We need a rail that ties the front and rear legs at each end of a bench and holds the foot of a side panel. The seat's weight goes elsewhere.

Heights are from the floor, widths from the legs' outer faces. The legs stand 490 mm apart. Each has a mortise 18 mm thick, 36 high and 50 deep, centred 30 mm in, with its floor at 350 mm. An 8 mm flush peg crosses each mortise, 23 mm from the leg's face, at 368 mm. The panel is 13.8 mm thick, centred 21 mm in; its lower edge is at 390 mm, on foam pads squeezed to 4 mm.

Keep between 250 and 400 mm high; the seat boards start 62 mm in. When someone leans back, each joint sees up to 128 N·m in the plane of the rail. The rooms are heated, with dry winters. Two per bench make 80 a year.

A bending joint wants tall shoulders, so the rail is 80 mm high, from 320 to 400 mm, and 55 mm thick. It is planed oak with the grain along it; the tenons, groove and peg holes are routed.

The panel's lower edge and its pads call for a groove 14 mm deep in the top, 14 mm wide, and 9 mm outboard of the middle. That leaves an outer wall of 11.5 mm. The tenons lie just under the groove's floor, so the groove does not weaken them. They are 17.8 × 35.8 mm and 48 mm long, which leaves 2 mm for glue at the end.

At the shoulder 128 N·m gives 128,000 / 3,800 = 34 MPa if the tenon works alone. The shoulders and glue help it. An 8 mm hole crosses each tenon, with 25 mm from its centre to the end. The long edges are rounded 3 mm.

The model, in CadQuery:

```python
"""Side rail. Along X, its outer face toward -Y.

Z = 0 is its underside, 320 mm above the floor; Y = 0 is the middle of its thickness, 30 mm in from the legs' outer faces.
"""

import cadquery as cq

SIDE_SPAN = 490  # between a front and a rear post
FRONT_W = 60
SEAT_Z = 400
SIDE_T, SIDE_H, SIDE_R = 55, 80, 3
PLAY = 0.2
SIDE_TENON, SIDE_TENON_UP = (18, 36), 30
MORTISE_DEPTH, GLUE_ROOM = 50, 2
PEG_D = 8
PEG_END = 25
GROOVE_W = 14
GROOVE_DEPTH = 14
PANEL_SET = 14  # side panel, behind the outer faces of the posts
SIDE_Z = SEAT_Z - SIDE_H
BLIND_L = MORTISE_DEPTH - GLUE_ROOM
PEG_IN = BLIND_L - PEG_END  # from the shoulder
SIDE_MORTISE_Z = SIDE_Z + SIDE_TENON_UP + SIDE_TENON[1] / 2
GROOVE_OUT = (FRONT_W - GROOVE_W) / 2 - PANEL_SET  # from the middle of the rail
ON_FLOOR = (True, True, False)


def tenons(size, up, start, end):
    """A tenon along X at each end of a rail. It bears on the floor of its mortise."""
    width, height = size[0] - PLAY, size[1] - PLAY
    return (
        cq.Workplane("YZ", origin=(start, 0, up + height / 2))
        .rect(width, height)
        .extrude(end - start)
        .mirror("YZ", union=True)
    )


groove = cq.Workplane("XY", origin=(0, -GROOVE_OUT, SIDE_H - GROOVE_DEPTH)).box(
    SIDE_SPAN, GROOVE_W, GROOVE_DEPTH, centered=ON_FLOOR
)
pegs = (
    cq.Workplane("XZ")
    .pushPoints([(k * (SIDE_SPAN / 2 + PEG_IN), SIDE_MORTISE_Z - SIDE_Z) for k in (-1, 1)])
    .circle(PEG_D / 2)
    .extrude(SIDE_T, both=True)
)

result = (
    cq.Workplane("XY")
    .box(SIDE_SPAN, SIDE_T, SIDE_H, centered=ON_FLOOR)
    .edges("|X")
    .fillet(SIDE_R)
    .union(tenons(SIDE_TENON, SIDE_TENON_UP, SIDE_SPAN / 2, SIDE_SPAN / 2 + BLIND_L))
    .cut(groove)
    .cut(pegs)
)
```
